- 1,200,000 a year: keeps walls off one propeller of a 116 g toy quadcopter; sold as a spare.
- Datum: the rotor's axis, x outward along the arm, heights from the floor.
- Pod top: seat at z 56; holes 1.9 mm across and 3.5 mm deep at (2, ±8.7); a boss at (13.8, 0) for a 1.4 x 7 mm screw from above.
- A bearing tube in a collar, 8 mm across, stands on the axis.
- Propeller: radius 67.5 mm; the tips sweep z 71 to 74.5, the blades nearer the hub go down to z 67.
- Reach at 45 degrees to the arm: 76.2 mm at most, which keeps the toy 315 mm wide.
- Bumps at 1 m/s: 58 mJ head on, or 29 mJ when two guards meet a wall. The blade should stay untouched.

The guard must bend a long way without breaking and weigh little, so it is moulded in PP. Only the outer side needs a rim. It is an arc of about 97 degrees, 6 mm high and up to 2.8 mm thick in the middle, with hooked ends that leave no sharp tip. It stands from z 69 to 75, level with the blade tips and about 9 mm outside them in the middle, less at the hooks.

Three spokes, 2.6 mm wide, taper from 7.5 mm deep at the root to 2.3 mm at the rim, since bending is greatest at the root. They run low, at least 3 mm under the blades, and rise only beyond the tips.

Two pegs hold the guard square, and one screw holds it down on a 3.2 mm lug, its head sunk in a well.

The bumps set these sizes. With spokes 2 mm wide and 5.3 to 1.6 mm deep, a root 5.4 mm high and 2.2 mm wide, and a rim 2 mm high, I estimate 44 mJ head on and 12 mJ a guard against a wall before it meets the blade. Both fall short of the brief, by 14 and 17 mJ. The spokes chosen are 1.3 x 1.4³ = 3.6 times as stiff up and down and 1.4 x 1.3³ = 3.1 times sideways, which counts against a wall. The root, 7.6 mm high and 2.9 mm wide, gains as much, and the rim is 3 times as stiff. So the guard takes at least 3 times as much over the same travel: 132 mJ head on and 36 mJ against a wall. This costs about 2.6 g a guard, and the four add 9% to the toy's weight, which raises the bumps only to 63 and 32 mJ. The guard takes both, but against a wall with only 4 mJ to spare.

CAD program (CadQuery, mm):

```python
"""Guard. The origin lies on the rotor's axis."""

import math
import cadquery as cq

ROTOR_U = 115
DRAFT = 0.6
CLEAR_D = 1.6
WELL_D = 3
WELL_BOSS_D = 4.6
TIP_SCREW = (128.8, 0)
GUARD_Z, GUARD_T, GUARD_LUG_T, GUARD_ROOT_X, GUARD_ROOT_W = 56, 7.6, 3.2, 11.4, 2.9
GUARD_PEG, GUARD_PEG_D, GUARD_PEG_L = (2, 8.7), 1.8, 3
GUARD_X, GUARD_R, GUARD_SPAN, GUARD_HOOK_R, GUARD_HOOK = 7.5, 70, 48.6, 2.2, 85
GUARD_RIM, GUARD_SWELL, GUARD_RIM_Z, SPOKE_W, SPOKE_ANGLE = (1.8, 6), 1, 72, 2.6, 30.3
SPOKE_DEPTHS, SPOKE_TAPER = (GUARD_T - 0.1, 2.3), 1.5  # at the root and at the rim, and the power of the taper
SPOKE_RISE = [(0, GUARD_Z + GUARD_T / 2), (14, GUARD_Z + GUARD_T / 2), (50, 57), (60, 58), (66, 62), (68.5, 67.5), (GUARD_R, GUARD_RIM_Z), (71, 75)]


def tan(degrees):
    return math.tan(math.radians(degrees))


def turned(angle, u, v, *z):
    """The point or direction (u, v), turned by that angle about the origin; z stays as it is."""
    a = math.radians(angle)
    return (u * math.cos(a) - v * math.sin(a), u * math.sin(a) + v * math.cos(a), *z)


def both_sides(points):
    return [(u, side * v) for u, v in points for side in (1, -1)]


def eased(table, x):
    """The value at x on a smooth curve through the table's pairs, which never overshoots them."""
    xs, ys = zip(*table)
    rates = [(b[1] - a[1]) / (b[0] - a[0]) for a, b in zip(table, table[1:])]
    slopes = [rates[0], *(2 * p * q / (p + q) if p * q > 0 else 0 for p, q in zip(rates, rates[1:])), rates[-1]]
    k = min(max(sum(known <= x for known in xs) - 1, 0), len(rates) - 1)
    step = xs[k + 1] - xs[k]
    t = (x - xs[k]) / step
    return ys[k] + t * t * (3 - 2 * t) * (ys[k + 1] - ys[k]) + t * (1 - t) * step * ((1 - t) * slopes[k] - t * slopes[k + 1])


def posts(places, d, end, root, draft=DRAFT):
    """Round posts or holes, d across at the height end, that widen toward the height root."""
    radii = (d / 2, d / 2 + abs(root - end) * tan(draft))
    if end > root:
        radii = radii[::-1]
    return cq.Workplane().newObject(
        [cq.Solid.makeCone(*radii, abs(root - end), cq.Vector(x, y, min(end, root))) for x, y in places]
    )


def bow(radius, swell):
    """Points along one side of the rim, from its middle to the hook."""
    points = [turned(GUARD_SPAN * k / 4, radius + swell * (1 - (k / 4) ** 2) ** 2, 0) for k in range(5)]
    return [(GUARD_X + u, v) for u, v in points]


def hook(angle, r, ahead=0):
    """The point at that angle round the hook, r from the hook's centre."""
    u, v = turned(GUARD_SPAN, GUARD_R - GUARD_HOOK_R, 0)
    du, dv = turned(GUARD_SPAN + angle, r, ahead)
    return (GUARD_X + u + du, v + dv)


lug, centre = (TIP_SCREW[0] - ROTOR_U, 0), cq.Vector(GUARD_X, 0, 0)

# rim: thickest in the middle, with a hook at each end
half = GUARD_RIM[0] / 2
guard = (
    cq.Workplane("XY", origin=(0, 0, GUARD_RIM_Z - GUARD_RIM[1] / 2))
    .spline(bow(GUARD_R + half, GUARD_SWELL), tangents=[(0, 1), turned(GUARD_SPAN, 0, 1)], scale=False)
    .threePointArc(hook(GUARD_HOOK / 2, GUARD_HOOK_R + half), hook(GUARD_HOOK, GUARD_HOOK_R + half))
    .threePointArc(hook(GUARD_HOOK, GUARD_HOOK_R, half), hook(GUARD_HOOK, GUARD_HOOK_R - half))
    .threePointArc(hook(GUARD_HOOK / 2, GUARD_HOOK_R - half), hook(0, GUARD_HOOK_R - half))
    .spline(bow(GUARD_R - half, 0)[::-1], tangents=[turned(GUARD_SPAN, 0, -1), (0, -1)], scale=False)
    .mirrorX()
    .extrude(GUARD_RIM[1])
    .faces("<Z or >Z")
    .edges()
    .fillet(0.5)
)

# root, which lies on the pod
peg_x, peg_y = GUARD_PEG
bend_x = (GUARD_ROOT_X**2 - peg_x**2 - peg_y**2) / (2 * (GUARD_ROOT_X - peg_x))  # the centre of the root's arc
outer, inner = (1 + side * GUARD_ROOT_W / 2 / (GUARD_ROOT_X - bend_x) for side in (1, -1))
root = (
    cq.Workplane("XY", origin=(0, 0, GUARD_Z))
    .moveTo(bend_x + (peg_x - bend_x) * outer, -peg_y * outer)
    .threePointArc((GUARD_ROOT_X + GUARD_ROOT_W / 2, 0), (bend_x + (peg_x - bend_x) * outer, peg_y * outer))
    .lineTo(bend_x + (peg_x - bend_x) * inner, peg_y * inner)
    .threePointArc((GUARD_ROOT_X - GUARD_ROOT_W / 2, 0), (bend_x + (peg_x - bend_x) * inner, -peg_y * inner))
    .close()
    .extrude(GUARD_T)
)
peg_bosses = (
    cq.Workplane("XY", origin=(0, 0, GUARD_Z))
    .pushPoints(both_sides([GUARD_PEG]))
    .circle(GUARD_PEG_D / 2 + 0.8)
    .extrude(GUARD_T)
)
lug_boss = cq.Workplane("XY", origin=(*lug, GUARD_Z)).circle(WELL_BOSS_D / 2).extrude(GUARD_T)
guard = guard.union(root.union(peg_bosses).union(lug_boss))

# three spokes that taper as they sweep up to the rim
for start, angle in (((lug[0] + 1.8, 0), 0), (GUARD_PEG, SPOKE_ANGLE), ((GUARD_PEG[0], -GUARD_PEG[1]), -SPOKE_ANGLE)):
    start, way = cq.Vector(*start, 0), cq.Vector(*turned(angle, 1, 0, 0))
    along = (centre - start).dot(way)
    length = along + math.sqrt((GUARD_R - 0.4) ** 2 - (centre - start).Length ** 2 + along**2)  # the rim's outer face stays smooth
    plan = [start + way * (length * math.sin(k * math.pi / 28)) for k in (*range(12), 14)]
    path = cq.Edge.makeSpline([p + cq.Vector(0, 0, eased(SPOKE_RISE, (p - centre).Length)) for p in plan])
    sections = []
    for share in (k / 16 for k in range(17)):
        depth = SPOKE_DEPTHS[0] + (SPOKE_DEPTHS[1] - SPOKE_DEPTHS[0]) * share**SPOKE_TAPER
        plane = cq.Plane(path.positionAt(share), way.cross(cq.Vector(0, 0, 1)), path.tangentAt(share))
        outline = cq.Workplane().rect(SPOKE_W, depth).val()
        sections.append(outline.fillet2D(0.5, outline.Vertices()).moved(cq.Location(plane)))
    guard = guard.union(cq.Workplane(obj=cq.Solid.makeLoft(sections)))

guard = guard.union(posts(both_sides([GUARD_PEG]), GUARD_PEG_D - 0.06, GUARD_Z - GUARD_PEG_L, GUARD_Z))
guard = guard.faces("<Z").edges().chamfer(0.3)
guard = guard.cut(cq.Workplane("XY", origin=(*lug, GUARD_Z)).circle(CLEAR_D / 2).extrude(GUARD_T))
guard = guard.cut(posts([lug], WELL_D - 0.1, GUARD_Z + GUARD_LUG_T, GUARD_Z + GUARD_T))

result = guard
```
